Three gas valves with knobs sit in front of an oven's fire and need protection from its glow and hot gas. The datum is the front face of two mounting lugs and the height of the valves' axes. Valve bodies of 24 mm diameter pass through this plane at 0 and ±167 mm. Their 36 mm knobs stand 41 to 49 mm in front of it, with finger grips reaching to 63 mm. M4 screws enter the lugs at ±92 mm, 13 mm below the axes. The gas pipe's top is 22 mm below the axes. A leaning flap closes the front; at 65 mm height its inside is 60 mm from the plane. The ceiling is at 102 mm. A burner is lit and watched along a line 44 mm above each valve, and a 2 mm probe lead crosses there and runs down to the valve. Owners remove the part for cleaning with the valves in place. 300 a year.

Glow comes from behind and hot gas also from above, so a flat plate is not enough. I fold a hood from one piece of bright 1 mm 430 stainless, which reflects heat: a back wall, a 55 mm visor and two cheeks of the same depth. The visor covers the knobs' discs, leaves the grips' tips 8 mm proud and stays about 4.5 mm clear of the leaning flap. The hood is 428 mm wide.

Every opening below the sight holes runs out at the lower edge, so the hood lifts off. Slots 26 mm wide straddle the valves, and 4.5 mm slots straddle the screws, which need only be slackened. Lifting it 35 mm clears the valves, and the ceiling allows 37.

Above each valve a 24 x 22 mm hole gives the line for lighting, and a 5 mm slit passes the probe's lead. The lower edge stays 1 mm above the gas pipe.

CAD program (FreeCAD, mm):

```python
"""Heat shield. A bright hood round valves and knobs, which lifts off its slackened screws; slits pass the thermocouples' leads.
Drawn where it stands in the oven: y runs to the back and z up from the floor, with the lugs' front face at y = 115.65 and the valves' axes at z = 215."""

import math

import FreeCAD as App
import Part
from FreeCAD import Vector

SKIN = 1
PLATE = 3
SIGHT_D = 24
BURNER_PITCH = 167
PIPE_D = 21.3
PIPE_Y = 105
PIPE_Z = 182
LUG_X = 92
LUG_SCREW = 20
SHIELD_HALF, SHIELD_LOW, SHIELD_TOP, VISOR, CHEEK_LOW = 214, 194, 280, 55, 200
PEEP_Z, LEAD_SLIT = 259, 5  # height of the holes for lighting and watching the burners; width of the leads' slits
VALVE_D = 24
BURNER_Z, BURNER_XS = 215, [-BURNER_PITCH, 0, BURNER_PITCH]
RAIL_FRONT = PIPE_Y + PIPE_D / 2 + PLATE
SIDES = (-1, 1)


def flange(placement, length, height, t):
    """A flange bent up from an edge at the placement's origin: local x points outwards, local y up the flange."""
    s = math.sqrt(0.5)
    outer_bend = Part.Arc(Vector(0, 0, 0), Vector(2 * t * s, 2 * t * (1 - s), 0), Vector(2 * t, 2 * t, 0))
    sides = Part.makePolygon([
        Vector(2 * t, 2 * t, 0),
        Vector(2 * t, height, 0),
        Vector(t, height, 0),
        Vector(t, 2 * t, 0),
    ])
    inner_bend = Part.Arc(Vector(t, 2 * t, 0), Vector(t * s, t * (2 - s), 0), Vector(0, t, 0))
    end = Part.makeLine(Vector(0, t, 0), Vector(0, 0, 0))
    wire = Part.Wire([outer_bend.toShape()] + sides.Edges + [inner_bend.toShape(), end])
    solid = Part.Face(wire).extrude(Vector(0, 0, length))
    solid.Placement = placement
    return solid


x, y, high = SHIELD_HALF - 2 * SKIN, RAIL_FRONT - PLATE, SHIELD_TOP - 2 * SKIN
forward = Vector(0, -1, 0)
right = App.Placement(Vector(x, y, high), App.Rotation(Vector(1, 0, 0), forward, Vector(0, 0, -1), "ZXY"))
top = App.Placement(Vector(-x, y, high), App.Rotation(Vector(0, 0, 1), forward, Vector(1, 0, 0), "ZXY"))
left = App.Placement(Vector(-x, y, CHEEK_LOW), App.Rotation(Vector(-1, 0, 0), forward, Vector(0, 0, 1), "ZXY"))


def block(mid_x, low, width, height):
    """A block as thick as the flat, centred on mid_x and standing on z = low."""
    return Part.makeBox(width, SKIN, height, Vector(mid_x - width / 2, y - SKIN, low))


def slot(mid_x, end_z, width):
    """A slot open at the flat's lower edge, with its round end centred at z = end_z."""
    end = Part.makeCylinder(width / 2, SKIN, Vector(mid_x, y - SKIN, end_z), Vector(0, 1, 0))
    return block(mid_x, SHIELD_LOW, width, end_z - SHIELD_LOW).fuse(end)


def peep_hole(mid_x):
    """A sight hole with rounded corners."""
    height = SIGHT_D - 2
    hole = block(mid_x, PEEP_Z - height / 2, SIGHT_D, height)
    corners = [e for e in hole.Edges if e.BoundBox.YLength > SKIN / 2]
    return hole.makeFillet(8, corners)


hood = block(0, SHIELD_LOW, 2 * x, high - SHIELD_LOW).multiFuse([
    flange(right, high - CHEEK_LOW, VISOR, SKIN),
    flange(top, 2 * x, VISOR, SKIN),
    flange(left, high - CHEEK_LOW, VISOR, SKIN),
])

valve_slots = [slot(bx, BURNER_Z, VALVE_D + 2) for bx in BURNER_XS]
lead_slits = [block(bx, SHIELD_LOW, LEAD_SLIT, PEEP_Z - SHIELD_LOW) for bx in BURNER_XS]
peep_holes = [peep_hole(bx) for bx in BURNER_XS]
screw_slots = [slot(s * LUG_X, PIPE_Z + LUG_SCREW, 4.5) for s in SIDES]

result = hood
for opening in valve_slots + lead_slits + peep_holes + screw_slots:
    result = result.cut(opening)
result = result.removeSplitter()
Part.show(result)
```
